The rear skin of a bench chiller lets warm air out and holds the hose, mains and lifting points.

- Dimensions in mm from the bench at mid-width; x right seen from the front, y back from the front, z up.
- Hose ports, M16 bodies with two upright flats 14 apart: x -86 at z 270, 397 and 465; x 100 at z 408. They must not turn while a union nut is tightened.
- Mains inlet, snap-in 27.5x32: x 152, z 465.
- Pocket grip 133x29 at z 352, lifted with 220 N through a channel behind.
- A fan, 196 across at z 131, blows 0.13 m³/s. A pump motor at z 444 to 536 also warms the air. Keep out a 12.5 mm probe.
- M4 joints: base x ±120, z 34; deck x ±156, z 253, both ending at y 439; side covers inside x ±186.5, y 427, z 72 and 498.
- Top cover's underside: z 552.
- Splashes; 1,500 a year.

Tightening a hose must not twist its port, and a round hole would rely on friction alone. Each port hole is therefore 16.3 mm across with two flats 14.3 mm apart. The flats of the port have 0.15 mm of play a side and then lock. A laser cuts this shape as easily as a circle.

The panel is 1 mm DC01 steel, cut, folded and powder-coated against splashes.

Fifteen rows of three slots face the fan. Each slot is 92 x 8 mm, so they open 0.033 m² and the air leaves at 0.13 / 0.033 = 3.9 m/s. At 8 mm high they refuse the probe. Bars 10 mm wide between the columns tie the 3.7 mm webs together. Three more rows, at z 494 to 526, release warm air beside the pump motor.

Side returns 25 mm deep hold clinch nuts for the side covers, and a top lip 18 mm deep supports the top cover. Both stiffen the sheet for the pull of the grip. Base and deck are screwed on through 5 mm holes, which take up scatter in folding.

CAD program (CadQuery, mm):

```python
"""Rear panel."""

import cadquery as cq

SKIN = 1  # panels
FLANGE = 25
M4_CLINCH = 5.4
SHEET_CLEAR = 5
WIDTH, DEPTH, TOP = 375, 440, 553
FOOT_H = 20
HOOD_PLAY = 0.2  # room for the powder coat on each side
SIDE = WIDTH / 2 - SKIN - HOOD_PLAY
SILL = FOOT_H - SKIN
SLOT_H = 8
SLOT_PITCH = 11.7
RIB_W = 10
EXHAUST_L, EXHAUSTS = 92, [(140, 15), (510, 3)]  # middle height and rows of the rear slots
GRIP_Z = 352
GRIP_CUT = (133, 29)
INLET_AT, INLET_CUT = (152, DEPTH, 465), (27.5, 32)  # IEC 60320 C14, higher than the hose beside it
REAR = cq.Workplane("XZ", origin=(0, DEPTH, 0))
DECK = 241
FOAM_T, FOAM_LAYERS = 10, 2
LAGGING = FOAM_T * FOAM_LAYERS
TANK_FLOOR = DECK + LAGGING
PUMP_X = -46
VOLUTE_OUT = (-40, 42)
THREAD_D = 16
PORT_HEX = 22
PORT_FLATS = 14
SUPPLY_X, SUPPLY_Z, RETURN_X, RETURN_Z, OVERFLOW_Z, DRAIN_Z = PUMP_X + VOLUTE_OUT[0], 465, 100, 408, 397, TANK_FLOOR + 9
PORTS = [(SUPPLY_X, SUPPLY_Z), (RETURN_X, RETURN_Z), (SUPPLY_X, OVERFLOW_Z), (SUPPLY_X, DRAIN_Z)]
HOOD_SCREWS = [(DEPTH - 13, 72), (DEPTH - 13, 498)]  # the left side mirrors the right
FIXINGS = [(-120, 34), (120, 34), (-156, DECK + 12), (156, DECK + 12)]

flat = SIDE - 2.5 * SKIN

# Back with the top flange. Inside radius: one thickness.
back = (
    cq.Workplane("YZ", origin=(-flat, 0, 0))
    .polyline([
        (DEPTH, SILL),
        (DEPTH, TOP - SKIN),
        (DEPTH - 18, TOP - SKIN),
        (DEPTH - 18, TOP - 2 * SKIN),
        (DEPTH - SKIN, TOP - 2 * SKIN),
        (DEPTH - SKIN, SILL),
    ])
    .close()
    .extrude(2 * flat)
    .edges(cq.selectors.NearestToPointSelector((0, DEPTH - SKIN, TOP - 2 * SKIN)))
    .fillet(SKIN)
    .edges("|X and >Y and >Z")
    .fillet(2 * SKIN)
)

# Back with the side flanges
sides = (
    cq.Workplane("XY", origin=(0, 0, SILL))
    .polyline([
        (SIDE, DEPTH - FLANGE),
        (SIDE, DEPTH),
        (-SIDE, DEPTH),
        (-SIDE, DEPTH - FLANGE),
        (-SIDE + SKIN, DEPTH - FLANGE),
        (-SIDE + SKIN, DEPTH - SKIN),
        (SIDE - SKIN, DEPTH - SKIN),
        (SIDE - SKIN, DEPTH - FLANGE),
    ])
    .close()
    .extrude(TOP - 16 - SILL)
    .edges("|Z and >>Y[-2]")
    .fillet(SKIN)
    .edges("|Z and >Y")
    .fillet(2 * SKIN)
)
panel = back.union(sides)

# Openings in the back
for z, rows in EXHAUSTS:
    panel = panel.cut(
        REAR.center(0, z)
        .rarray(EXHAUST_L + RIB_W, SLOT_PITCH, 3, rows)
        .rect(EXHAUST_L, SLOT_H)
        .extrude(SKIN)
    )
port_holes = (
    REAR.pushPoints(PORTS)
    .circle(THREAD_D / 2 + 0.15)
    .extrude(SKIN)
    .intersect(REAR.pushPoints(PORTS).rect(PORT_FLATS + 0.3, PORT_HEX).extrude(SKIN))
)
panel = (
    panel.cut(REAR.pushPoints([(0, GRIP_Z)]).rect(*GRIP_CUT).extrude(SKIN))
    .cut(REAR.pushPoints([INLET_AT[::2]]).rect(*INLET_CUT).extrude(SKIN))
    .cut(port_holes)
)

# Fixing holes
panel = panel.cut(REAR.pushPoints(FIXINGS).circle(SHEET_CLEAR / 2).extrude(SKIN)).cut(
    cq.Workplane("YZ").pushPoints(HOOD_SCREWS).circle(M4_CLINCH / 2).extrude(WIDTH / 2, both=True)
)

result = panel
```
